The lift cylinder of a model dumper swings on a cross shaft between two hull walls. Its foot is narrow, and something has to keep it in the middle and give it a bearing on the shaft.

What it meets:
- Walls 43.0 apart, inside.
- A steel shaft, 4.96 mm, from wall to wall.
- The cylinder's foot, brass, 5 wide, exactly midway, with a 6.05 mm hole. The cylinder is soft-soldered in any case.
- Free radius round the shaft: 4.3 mm.

What it bears:
- Up to 50 N square to the shaft, while the cylinder swings 55 degrees.
- Some sand and oil.

Needed: 300 a year.

One tube can do both jobs: it goes through the foot, is soldered there, and reaches almost from wall to wall. Two loose spacers would hold the foot's place too, but would leave it only its own 5 mm to keep it square to the shaft.

The tube is brass C260, which takes soft solder and runs on steel. It is stock of 6 mm outside and 0.45 mm wall, sawn to 42.8 mm. That leaves 0.05 mm in the foot's hole for the solder, 0.14 mm on the shaft, and 0.1 mm at each wall, so the cylinder swings freely but can't wander.

Even if the 5 mm inside the foot carried everything, the bearing pressure would be only 50 / (4.96 x 5) = 2.0 MPa, so it needs no separate bush.

The part in FreeCAD (millimetres):

```python
"""Foot spacer."""

import FreeCAD as App
import Part
from FreeCAD import Vector

Z = Vector(0, 0, 1)
HULL_IN = 21.5
SPACER_D = 6
SPACER_WALL = 0.45
SPACER_HALF = HULL_IN - 0.1

inside = SPACER_D - 2 * SPACER_WALL
outside = SPACER_D
length = 2 * SPACER_HALF
start = -SPACER_HALF

ring = Part.makeCylinder(outside / 2, length, Vector(0, 0, start), Z)
ring = ring.cut(Part.makeCylinder(inside / 2, length, Vector(0, 0, start), Z))

result = ring
Part.show(result)
```
